This part closes one end of a small box-shaped link and carries the link's upper pin. Heights are from the link's lower pin axis.

- Upper pin: 4.46 mm, at 26 mm, square to this part.
- Two side walls, 1.21 mm thick with 7.4 mm between them, end at 17.3 mm.
- Two cross webs, 1.21 mm thick, start at 8.1 and 16.1 mm. Each has a tongue 3.6 mm wide that reaches 1.21 mm into this part.
- A bracket plate passes 10 mm from the upper pin's axis as the link turns 95 degrees each way, and must not be touched.
- Load: up to 110 N at the pin, in any direction in this part's plane.
- Wet, gritty use. 400 a year, with the two pin holes of a link in line.

Everything here lies in one plane, so a laser-cut plate is enough: 1.21 mm 304 stainless, like the walls it is welded to.

The lower part is 7.4 mm wide and drops between the side walls. At 17.3 mm it steps out to 9.82 mm, so its shoulders sit on the walls' ends and set the pin's height. A notch in the lower edge and a slot, both 0.25 mm larger than the webs' tongues, place it the other way.

The top is a half round of 4.91 mm radius about the pin, which clears the bracket plate by 5 mm. Past 90 degrees a corner of the shoulders comes nearer, and at 95 degrees it still clears the plate by over 4.3 mm. The worst load is sideways at the pin, 8.7 mm above the walls: 110 x 8.7 = 957 N mm on a section of 18.3 mm3, about 52 MPa. The pair is reamed in line after welding.

The model, in CadQuery:

```python
"""Link end."""

import cadquery as cq

PLATE = 1.21
TAB_PLAY = 0.25  # a slot is so much larger than its tab
LINK_GAP = 7.4
LINK_FRONT = 7.6
LINK_BACK = 17.3
LINK_REACH = 26
LINK_W = LINK_GAP + 2 * PLATE
LINK_SUNK = 0.5
WEB_END_TAB = 3.6
LONG_PIN = 4.5
WEB_Y = (LINK_FRONT + LINK_SUNK, LINK_BACK - PLATE)

end = (
    cq.Workplane("XY")
    .moveTo(-LINK_GAP / 2, WEB_Y[0])
    .lineTo(LINK_GAP / 2, WEB_Y[0])
    .lineTo(LINK_GAP / 2, LINK_BACK)
    .lineTo(LINK_W / 2, LINK_BACK)
    .lineTo(LINK_W / 2, LINK_REACH)
    .threePointArc((0, LINK_REACH + LINK_W / 2), (-LINK_W / 2, LINK_REACH))
    .lineTo(-LINK_W / 2, LINK_BACK)
    .lineTo(-LINK_GAP / 2, LINK_BACK)
    .close()
    .extrude(PLATE)
)

pin_hole = (
    cq.Workplane("XY")
    .center(0, LINK_REACH)
    .circle(LONG_PIN / 2)
    .extrude(PLATE)
)
slots = (
    cq.Workplane("XY")
    .pushPoints([(0, y + PLATE / 2) for y in WEB_Y])
    .rect(WEB_END_TAB + TAB_PLAY, PLATE + TAB_PLAY)
    .extrude(PLATE)
)

result = end.cut(pin_hole).cut(slots)
```
